An idle SC fibre port must be shut against dust, and against light from a live fibre behind it. Design the cap that does this. Depths in mm are from the port's end face.
- End face 12.6 x 9.1; mouth 9.1 x 7.5, narrowing to 9.05 x 7.45 at 2.7 deep. A recess for the latch hooks, 11 x 5.6, runs through its middle.
- Two latch hooks, 5.5 apart across the long side, lie between 4.5 and 6.7 deep. The cap must not spread them.
- The tube that leads to the fibre ends 7.1 deep; it is 4.69 outside.
- A key slot, 2.1 wide, cuts through one long wall from the mouth to 8.1 deep.
- Pushed in and pulled out by hand, many times; nothing may touch the ferrule.
- Moulds open in a straight line.
- 120,000 a year.

Soft TPE lets the cap hold by squeeze alone. A barb all round, 9.6 x 8.0 mm, is pressed in 0.25 mm a side wherever it meets the mouth's walls. It starts 1.5 mm deep, has a 15 degree lead-in, and ends at 3.3 mm, short of the hooks. Being soft, it also strips from the mould without a slide.

A nose carries on inwards. It is 5.2 mm wide, so it passes between the hooks, and 7.4 mm the other way, so it lies close to the wall with the key slot and covers it down to 8.1 mm. Its middle stops on the tube's end at 7.1 mm and shuts it, well short of the ferrule.

The cap is hollowed from the outside, which leaves about 1 mm of material over the tube and avoids a thick lump that would sink.

The head is as large as the port's end face, so there is no rim to pull on. A bevelled recess of 0.6 mm under each end makes room for a fingernail.

CAD program (CadQuery, mm):

```python
"""Dust cap.

z = 0 is the port's end face, and the cap goes in towards -z. SC_H, KEY_Z and TUBE_H
are measured outwards from a plane 13.7 deep in the port, so a depth is SC_H less the height.
"""

import cadquery as cq

DRAFT = 1
PLAY = 0.1
SC_H = 13.7
SC_DRAFT = 0.5
MOUTH_L = 9.1
MOUTH_W = 7.5
KEY_Z = 5.6
TUBE_D = 4.69
TUBE_H = 6.6
CAP_L, CAP_W, CAP_T, CAP_R = 12.6, 9.1, 1.5, 0.5
CAP_NECK, CAP_BARB_L, CAP_SQUEEZE, CAP_LEAD = 1.5, 1.8, 0.25, 15
CAP_NOSE, CAP_WALL, CAP_NAIL = 5.2, 1, 0.9
POCKET_L, POCKET_W, POCKET_DEPTH = 7.4, 5, 3.8
SIDES = (-1, 1)


def rounded_block(length, width, radius, z, height, taper=0):
    profile = cq.Sketch().rect(length, width).vertices().fillet(radius)
    return cq.Workplane("XY", origin=(0, 0, z)).placeSketch(profile).extrude(height, taper=taper)


def cap_pocket():
    wide = rounded_block(POCKET_L, POCKET_W, CAP_R, CAP_T, -POCKET_DEPTH, DRAFT)
    deep = rounded_block(
        CAP_NOSE - 2 * CAP_WALL, POCKET_W, CAP_R, CAP_T, -(CAP_T + SC_H - TUBE_H - CAP_WALL), DRAFT
    )
    return wide.union(deep)


cap = rounded_block(CAP_L, CAP_W, CAP_R, 0, CAP_T)

# room for a fingernail under each end
nail = cq.Workplane("XY").box(CAP_NAIL, CAP_W, CAP_NAIL).rotate((0, 0, 0), (0, 1, 0), 45)
for s in SIDES:
    cap = cap.cut(nail.translate((s * CAP_L / 2, 0, 0)))

cap = cap.union(rounded_block(MOUTH_L, MOUTH_W, CAP_R, 0, -CAP_NECK))

# a barb all round, which the mouth squeezes
cap = cap.union(
    rounded_block(
        MOUTH_L + 2 * CAP_SQUEEZE,
        MOUTH_W + 2 * CAP_SQUEEZE,
        CAP_R + CAP_SQUEEZE,
        -CAP_NECK,
        -CAP_BARB_L,
        CAP_LEAD,
    )
)

# the nose passes between the hooks, covers the key slot and shuts the sleeve's tube
cap = cap.union(
    rounded_block(CAP_NOSE, MOUTH_W - PLAY, CAP_R, -CAP_NECK, KEY_Z + CAP_NECK - SC_H, SC_DRAFT)
)
cap = cap.cut(
    cq.Workplane("XY", origin=(0, 0, TUBE_H - SC_H)).rect(CAP_NOSE, TUBE_D).extrude(-TUBE_H)
)

result = cap.cut(cap_pocket())
```
